People will kneel or step on the robot's plastic end covers. Near the nose, the cover needs a support that passes the load to an aluminium shelf below it.

The cover is 4 mm ABS, and its top slopes down toward the nose at 5.5 degrees. Work square to that slope, from its underside on the centreline. The shelf's top is 74.1 below. The cover is 420 wide inside at this place. A loudspeaker's nut, 29 in diameter, sits on the shelf at the centreline, and there are electronics on the shelf just behind, so keep to 8 front to back. Cables cross between cover and shelf.

Design for 800 N spread over an 80 mm wide foot. The cover comes off for service and must not be held up by the shelf when nobody stands on it. Two robot ends, 120 a year.

I make a comb: a beam under the cover, with legs down to the shelf and open gaps for the cables. It is cut from 6 mm ABS, the cover's own material, so it bonds well and both grow alike with heat.

The beam is 380 long and 16 deep. Legs stand at 25, 120 and 182 either side; the inner pair straddles the speaker's nut with 3.5 to spare. The widest span is 95, where the foot gives about 11 N m. With a 60 mm strip of the bonded cover acting as its flange, the beam has 610 mm³, so the stress is 18 MPa, under half of what ABS bears.

Each leg is 14 × 6. One leg alone under 800 N sees 9.5 MPa and would buckle near 1,000 N. The legs are 73.3 long, which leaves 0.5 between their lowest corner and the shelf until someone leans on the cover. The roots between them have a 6 radius against cracking.

CAD program (CadQuery, mm):

```python
"""Nose rib."""

import math
import cadquery as cq

SIDES = (1, -1)
DECK_TOP = 305
COVER_T = 4
COVER_SLOPE = 5.5
RIBS_ALONG, RIB_T, RIB_H, RIB_HALF, RIB_LEGS_X, RIB_LEG_W, RIB_PLAY = (108, 222), 6, 16, 190, (25, 120, 182), 14, 0.5
SHELF_T = 5
SHELF_Z = 201
SHELF_TOP = SHELF_Z + SHELF_T


def cos(degrees):
    return math.cos(math.radians(degrees))


def sin(degrees):
    return math.sin(math.radians(degrees))


place_z = DECK_TOP - RIBS_ALONG[1] * sin(COVER_SLOPE) - COVER_T * cos(COVER_SLOPE)

depth = (place_z - RIB_T / 2 * sin(COVER_SLOPE) - SHELF_TOP - RIB_PLAY) / cos(COVER_SLOPE)
rib = (
    cq.Workplane("XZ")
    .moveTo(0, -RIB_H / 2)
    .rect(2 * RIB_HALF, RIB_H)
    .extrude(RIB_T / 2, both=True)
    .pushPoints([(s * x, -depth / 2) for s in SIDES for x in RIB_LEGS_X])
    .rect(RIB_LEG_W, depth)
    .extrude(RIB_T / 2, both=True)
    .edges("|Y")
    .edges(cq.selectors.BoxSelector((-RIB_LEGS_X[-1], -RIB_T, -RIB_H - 1), (RIB_LEGS_X[-1], RIB_T, 1 - RIB_H)))
    .fillet(6)
)

result = rib
```
